- Fog rises from a basin through a chimney in the tank above. This part makes the fan's air, which comes from one side, sweep over the liquid before it enters the chimney.
- Datum: the tank's flat underside and the chimney's axis; mm.
- Tank: HDPE, 4 thick. The chimney's mouth is 66 across with its edge rounded to R6, and it narrows slowly to 58 at 118 up.
- Above the tank the fog goes on through a PVC pipe, 63 outside and 2 thick.
- Six ultrasonic discs, 20 across, lie on a 60 circle on the same axis. They throw up small fountains.
- Liquid surface: 54 to 63 below the tank.
- A baffle stands 60 from the axis.
- The tank is lifted off with this part on it.
- Constantly wet with dilute chlorine or peroxide. 300 a year.

Without a hood, the air would take the short way along the tank's underside into the chimney and leave the fog behind. So a skirt hangs round the discs, and the air has to dip under its rim.

The discs reach 40 mm from the axis. A skirt of 100 outside and 92 inside covers them and clears the baffle by 10. It hangs 36 down, which leaves at least 18 mm above the liquid: π × 92 × 18 = 5,200 mm², twice the area of the 57 mm outlet, so the rim isn't the throttle. Inside, a cone leads from the skirt to the outlet.

A spigot, 64.6 across and 12 long, centres the hood in the chimney. The flat shoulder round it reaches well past the mouth's rounded edge and is spin welded to the tank. That needs the same HDPE and a round shape, so it is turned from bar.

The part in CadQuery (millimetres):

```python
"""Mist guide. The fan's air must pass under this hood, across the discs, to reach the chimney."""

import cadquery as cq

WALL = 4
CHIMNEY_D = 66
SPIGOT_H = 12
HOOD_D, HOOD_H = 100, 36
PIPE_D, PIPE_WALL = 63, 2  # metric PVC pipe


def turned(profile):
    """A body of revolution about z, from (radius, z) corners."""
    return cq.Workplane("XZ").polyline(profile).close().revolve(360, (0, 0), (0, 1))


SPIGOT_R, MIST_BORE = CHIMNEY_D / 2 - 0.7, PIPE_D - 3 * PIPE_WALL
HOOD_OUTSIDE = [(SPIGOT_R - 1, SPIGOT_H), (SPIGOT_R, SPIGOT_H - 1), (SPIGOT_R, 0), (HOOD_D / 2, 0), (HOOD_D / 2, -HOOD_H)]
HOOD_INSIDE = [(HOOD_D / 2 - WALL, -HOOD_H), (HOOD_D / 2 - WALL, -12), (MIST_BORE / 2, -WALL), (MIST_BORE / 2, SPIGOT_H)]

result = turned(HOOD_OUTSIDE + HOOD_INSIDE)
```
